- Heads a pH electrode: holds its glass shaft and lets in KCl solution from a 3 mm dropper.
- Sizes in mm; heights from the head's underside, distances from the axis.
- Shaft: 12 outside, 10 bore, top at 8. Inner tube: 5, top at 23. Silver wire: 0.5, standing 2.7 right and 3 behind.
- A 10.9 x 2 rubber bung, with resin on it, seals round tube and wire.
- A loose sleeve, 5.4 x 6.8, ends at -3.6 and mustn't rise.
- Holder: 16.2 seat, 6 deep, with a 13 mouth in front.
- Slider: 14.5 tall, travels 6 up from height 4. Groove 9.6 wide, face at 8.1; hooks behind it leave 7.1.
- Its 5.6 pad, face at 7.5 when free, shuts the port at height 13.5 with 0.3 squeeze.
- Cap: 13.2 bore, rests at 24.5.
- Stays 26 above beakers at up to 100 °C.
- 3,000 a year.

Shaft, slider, seals and cap all meet in this part, so I mould it in ABS, which can be cemented to glass and cap. It softens near 100 °C but stays above the beaker; steam is to be tested. The dovetail rails run along the mould's pull, so only the port and two shallow flutes need a slide.

- **Shaft socket:** 8 mm deep and 12.4 to 12.6 mm wide, which leaves 0.2 to 0.3 mm all round for cement.
- **Rails:** 9.2 mm across and undercut by about 1.3 mm a side, to hold the slider against its pad's push. The face lies 7.8 mm from the axis at the port, for 0.3 mm of squeeze.
- **Port:** 3.5 mm passes the dropper. Its floor stops the tip 2.5 mm short of the inner tube, and a 1.4 mm slot carries the liquid on.
- **Lip:** it reaches 11 mm down into the shaft. Its edges come within about 0.5 mm of the tube and block the sleeve.
- **Well:** 10.6 mm wide, for bung and resin.
- **Nose:** narrows to 5.6 mm below, to find the holder's mouth.

CAD program (build123d, mm):

```python
"""Refill body."""

from build123d import *

DRAFT = 0.6
PLAY = 0.2
BASE = (Align.CENTER, Align.CENTER, Align.MIN)
SHAFT_D = 12
SHAFT_IN = 8
TUBE_D = 5
WIRE_D = 0.5
LOOP_R = 3
LOOP_LEAD = 1.7
WIRE_BEND = 1
REFERENCE_AT = (LOOP_LEAD + WIRE_BEND, LOOP_R)
HEAD_D = 16
HEAD_H = 50
BODY_H = 24.5
COLLAR_H = 4
SPIGOT_D = 13
SPIGOT_H = 3
CHAMBER_D = 9.2
DIAPHRAGM_Z = 17
WELL_Z = 18.5
WELL_D = 10.6
GLUE = 0.2
LIP_R, LIP_T, LIP_END, LIP_RAIL, KEEL_W = 4.7, 1, -3, 2.85, 5.6
TRACK_R, TRACK_SIDE, TRACK_FACE, RAIL_TOP, RAIL_EDGE, RAIL_ROOT, RAIL_SLOPE = 7.2, 5.1, 7.9, 4.6, 1, 2.6, 0.4
PORT_D, PORT_Z, STROKE = 3.5, 13.5, 6
PORT_FLOOR, PORT_SLOT = 5, 1.4  # a dropper stops on the port's floor, short of the glass; a slot passes liquid and air
SLIDER_W = 11.6
SLIDER_EDGE = 9.7


def rounded(corners):
    """A face through corners (x, y) or (x, y, radius)."""
    with BuildSketch() as face:
        Polygon(*[corner[:2] for corner in corners], align=None)
        for x, y, radius in (corner for corner in corners if len(corner) == 3):
            fillet(face.vertices().sort_by_distance((x, y, 0))[0], radius)
    return face.sketch


def both_sides(corners):
    """The right half of an outline, and its mirror image."""
    return [*corners, *[(-x, *rest) for x, *rest in reversed(corners) if x]]


def drafted(plan, amount, angle=DRAFT):
    """A level sketch, extruded up or down; its walls lean in by the angle as they rise."""
    with BuildPart() as body:
        extrude(plan, amount=amount)
        draft(body.faces().filter_by(Plane.XY, reverse=True), Plane(plan.face().center()), angle)
    return body.part


def track(gap):
    """The head's front with its dovetail, grown by a gap, but not at the flanks, which the seal draws together."""
    flank = [(x, RAIL_EDGE - TRACK_FACE + (RAIL_TOP - x) * RAIL_SLOPE) for x in (RAIL_TOP + gap, RAIL_ROOT)]
    with BuildSketch() as plan:
        Circle(TRACK_R + gap)
        add(rounded(both_sides([(RAIL_TOP + gap, -TRACK_FACE - gap, 0.3 + gap), *flank])))
    return plan.sketch


def potting_well(top):
    with BuildSketch(Plane.XY.offset(WELL_Z)) as floor:
        Circle(WELL_D / 2)
    return drafted(floor.sketch, top - WELL_Z, -1)


with BuildPart() as body:
    with BuildSketch(Plane.XY.offset(COLLAR_H), mode=Mode.PRIVATE) as nose:  # its ledge stops the slider
        add(rounded(both_sides([(0, -SLIDER_EDGE - 0.5, 12), (SLIDER_W / 2, -TRACK_FACE, 0.8), (SLIDER_W / 2, 0)])))
    add(drafted(nose.sketch, -COLLAR_H, -0.7))
    with BuildSketch(Plane.XZ):  # tapered below, so that it finds the seat's mouth
        add(rounded(both_sides([(KEEL_W / 2, 0), (SLIDER_W / 2 + PLAY, COLLAR_H)])))
    extrude(amount=HEAD_D, mode=Mode.INTERSECT)
    Cone(HEAD_D / 2 - 0.05, HEAD_D / 2, COLLAR_H, align=BASE)
    with BuildSketch(Plane.XY.offset(COLLAR_H)):
        Circle(HEAD_D / 2)
        with Locations((0, -TRACK_SIDE - HEAD_D / 2)):
            Rectangle(HEAD_D, HEAD_D, mode=Mode.SUBTRACT)
        add(track(0))
    extrude(amount=BODY_H - COLLAR_H, taper=DRAFT)
    with Locations((0, 0, BODY_H)):
        Cone(SPIGOT_D / 2, SPIGOT_D / 2 - GLUE / 2, SPIGOT_H, align=BASE)
    Cone(SHAFT_D / 2 + 1.5 * GLUE, SHAFT_D / 2 + GLUE, SHAFT_IN, align=BASE, mode=Mode.SUBTRACT)
    Cone(CHAMBER_D / 2 + PLAY, CHAMBER_D / 2, DIAPHRAGM_Z, align=BASE, mode=Mode.SUBTRACT)
    add(potting_well(HEAD_H), mode=Mode.SUBTRACT)
    with BuildSketch(Plane.XY.offset(LIP_END), mode=Mode.PRIVATE) as lip:  # the arc-shaped channel from the port down into the shaft
        Circle(LIP_R)
        Circle(LIP_R - LIP_T, mode=Mode.SUBTRACT)
        with GridLocations(2 * LIP_RAIL + LIP_T, 0, 2, 1):  # its edges turn in toward the inner tube
            Rectangle(LIP_T, TUBE_D + PLAY)
        split(bisect_by=Plane.XZ.offset(LIP_T))
    add(drafted(lip.sketch, DIAPHRAGM_Z - LIP_END, -DRAFT))
    Hole(TUBE_D / 2 + GLUE)
    with Locations(REFERENCE_AT):
        Hole(WIRE_D)
    with BuildSketch(Plane.XZ.offset(PORT_FLOOR)), Locations((0, PORT_Z)):
        Circle(PORT_D / 2)
    with BuildSketch(Plane.XZ), Locations((0, PORT_Z)):
        SlotOverall(PORT_D - PLAY, PORT_SLOT, rotation=90)
    extrude(amount=HEAD_D, mode=Mode.SUBTRACT)
    with BuildSketch(Plane.XZ.offset(TRACK_R + PLAY)):  # flutes between the rails
        with Locations((0, COLLAR_H + STROKE / 2)), GridLocations(3.8, 0, 2, 1):
            Rectangle(1.4, STROKE)
    extrude(amount=1, mode=Mode.SUBTRACT)

result = body.part
```
